On a pallet stacker, each lift cylinder stands on a 12 mm deck beside a mast upright, and this part carries its thrust down to the leg's foot: up to 20 kN, on an axis 378 mm from the truck's centreline. Measured from the floor and that centreline, the foot's top is at 75 mm and reaches out to 385 mm, the deck's underside is at 238 mm, the upright's outer face is at 345 mm and the inner face of the 8 mm skirt is at 402 mm. The part also takes the two M10 bolts that hold the skirt, at heights of 128 and 212 mm and 24 mm ahead of the cylinder's axis; 800 are needed a year for indoor trucks.

The thrust needs a short, straight path from deck to foot, so I fill the space between upright and skirt with one upright plate, 57 mm wide and 163 mm high. It is laser cut from 20 mm S355 and welded to foot and upright; the deck bears on its upper edge.

Strength doesn't set the thickness. Only 40 mm of the lower edge stands on the foot, and 20 kN over 40 × 20 mm is 25 MPa even if this plate took it all. The thrust isn't central on that area, though. The cylinder's axis lies 24 mm behind the plate's middle, so the deck presses on the plate's rear edge, 10 mm off the middle, and it lies 13 mm outside the middle of the 40 mm. Bending adds 75 and 49 MPa, and the worst corner bears 149 MPa, still well under the 345 MPa at which 20 mm S355 yields. The bolts set it: they enter the outer edge, and 20 mm leaves 5 mm of steel on each side of an M10 thread.

The two holes are blind and tapped 20 mm deep. An M10 × 25 bolt through the 8 mm skirt uses 17 mm of that. No nut is needed behind the skirt, where nobody could hold one once the chassis is welded.

The part in FreeCAD (millimetres):

```python
"""Seat rib, drawn lying flat: x runs outward from the truck's centreline, y up from the floor, and z through the thickness."""

import FreeCAD as App
import Part
from FreeCAD import Vector

FLOOR_GAP, DECK_Z, DECK_T = 30, 250, 12
SKIRT_Y = 410
SKIRT_T = 8
SKIRT_BOLT_Z = (128, 212)
LEG_H = 45
OUTER_Y = 345
OUTER_FOOT = FLOOR_GAP + LEG_H


def block(x0, x1, y0, y1, z0, z1):
    return Part.makeBox(x1 - x0, y1 - y0, z1 - z0, Vector(x0, y0, z0))


def bore(shape, diameter, depth, points, normal):
    for point in points:
        shape = shape.cut(Part.makeCylinder(diameter / 2, depth, point, -normal))
    return shape


def blind_thread(shape, size, depth, points, normal):
    """Tapped holes below the plane, with their core holes."""
    pitch = {4: 0.7, 6: 1, 8: 1.25, 10: 1.5}[size]
    shape = bore(shape, size, depth, points, normal)
    return bore(shape, size - pitch, depth + 2 * pitch, points, normal)


rib = block(OUTER_Y, SKIRT_Y - SKIRT_T, OUTER_FOOT, DECK_Z - DECK_T, -10, 10)
rib = blind_thread(rib, 10, 20, [Vector(SKIRT_Y - SKIRT_T, y, 0) for y in SKIRT_BOLT_Z], Vector(1, 0, 0))

result = rib
Part.show(result)
```
